This part closes the underside of a stair-climbing wheelchair's frame and carries its electronics. Distances run back from the front housing's rear edge; brackets give (rearward, rightward). Two 8 mm side plates, 262 mm apart outside, have lower edges that end at 840 mm, with M4 threads in them at 30, 230, 430, 630 and 810 mm. Belts run 5 mm outside them, and step noses pass 9 mm below. Two drive boards are centred at 680 mm, 60 mm either side of the middle, each on six M3 posts at (-76, -24), (-88, 35), (-14, ±54) and (89, ±54). Their common cover's wall ends at 778 mm. Two resistors at 412 mm, 94 mm out, take M4 screws at (-17.5, -18.5) and (17.5, 18.5). A range sensor at 816 mm looks down through a 14 mm snout, with M3 screws 16 mm to either side. Cables up to 12.4 mm thick run forward to 80 mm. Water must drain.

Only 9 mm lies between the frame and a passing step, so the pan is flat 3 mm sheet and its ten M4 screws are countersunk flush. That leaves 6 mm free, and just over 4 mm under the sensor's screw heads. 5052 bends well and resists the wet; the blank is laser cut, bent once and powder coated.

At 266 mm wide it covers both plates and stays 3 mm off the belts. A 30 mm upstand stiffens the rear edge. Its corners are cut back so that it stands between the plates.

Twelve 4.2 mm holes take pressed-in standoffs for the boards, and the resistors screw into threads in the sheet. The sensor looks through a 16 mm hole. Six rows of ten slots, at 12 mm pitch, leave 7 mm bridges for cable ties, so no clips are needed, and the slots drain the front. Six 7 mm holes just behind the boards' cover drain the rear.

The part in CadQuery (millimetres):

```python
"""Belly pan.

x runs rearward from 50 mm ahead of the front housing's rear edge, y up from 44 mm above the side plates' lower edges,
and z toward the rider's left from the middle.
"""

import cadquery as cq

CLEARANCE = {3: 3.4, 4: 4.5, 5: 5.5, 6: 6.6, 8: 9, 10: 11}  # ISO 273
STANDOFF_D = 4.2
DRAIN_D = 7  # in the belly pan
INNER, PLATE_T = 123, 8
OUTER = INNER + PLATE_T
BELLY = -44
PAN_T = 3
PAN_FROM, PAN_TO = 51, 885
BOARD_AT, BOARD_Z, BOARD_SIZE = 730, 60, (190, 118)
BOARD_HOLES = [(-76, -24), (-88, 35), (-14, -54), (-14, 54), (89, -54), (89, 54)]
RESISTOR_AT, RESISTOR_Z, RESISTOR_EARS = 462, 94, [(-17.5, -18.5), (17.5, 18.5)]
SENSOR_AT, SENSOR_EAR = 866, 16
TIE_ROWS = range(130, 521, 78)
TIE_PITCH = 12
BEND_R = 4  # inside the bend

# Places in the pan's floor, as (x, z)
PAN_SCREWS = [(x, side * (INNER + PLATE_T / 2)) for x in (80, 280, 480, 680, 860) for side in (1, -1)]
SENSOR_SCREWS = [(SENSOR_AT, SENSOR_EAR), (SENSOR_AT, -SENSOR_EAR)]
RESISTOR_SCREWS = [(RESISTOR_AT + x, z - y) for z in (RESISTOR_Z, -RESISTOR_Z) for x, y in RESISTOR_EARS]
BOARD_POSTS = [(BOARD_AT + x, z - y) for z in (BOARD_Z, -BOARD_Z) for x, y in BOARD_HOLES]
DRAINS = [(BOARD_AT + BOARD_SIZE[0] / 2 + 10, z) for z in range(-105, 106, 42)]
TIE_SLOTS = [(x, (k - 4.5) * TIE_PITCH) for x in TIE_ROWS for k in range(10)]

under = BELLY - PAN_T
bend_x, bend_y = PAN_TO - BEND_R, BELLY + BEND_R

pan = (
    cq.Workplane("XY")
    .moveTo(PAN_FROM, under)
    .lineTo(bend_x, under)
    .tangentArcPoint((PAN_TO + PAN_T, bend_y), relative=False)
    .lineTo(PAN_TO + PAN_T, -17)
    .lineTo(PAN_TO, -17)
    .lineTo(PAN_TO, bend_y)
    .tangentArcPoint((bend_x, BELLY), relative=False)
    .lineTo(PAN_FROM, BELLY)
    .close()
    .extrude(OUTER + 2, both=True)
)

# the rear corners clear the side plates
corner = (
    cq.Workplane("XY", origin=(PAN_TO, -30, INNER - 0.5))
    .rect(20, 60)
    .extrude(OUTER + 3 - (INNER - 0.5))
)
pan = pan.cut(corner).cut(corner.mirror("XY"))

underside = cq.Workplane("XZ", origin=(0, under, 0))
pan = (
    pan.copyWorkplane(underside)
    .pushPoints(PAN_SCREWS)
    .cskHole(CLEARANCE[4], 2 * 1.12 * 4, 90)
    .pushPoints(SENSOR_SCREWS)
    .hole(CLEARANCE[3])
    .pushPoints([(SENSOR_AT, 0)])
    .hole(16)
    .pushPoints(BOARD_POSTS)
    .hole(STANDOFF_D)
    .pushPoints(RESISTOR_SCREWS)
    .hole(4)
    .pushPoints(DRAINS)  # drains behind the controller cover
    .hole(DRAIN_D)
    .pushPoints(TIE_SLOTS)  # bridges for cable ties, which also drain
    .slot2D(10, 5)
    .cutBlind(-PAN_T)
)

result = pan
```
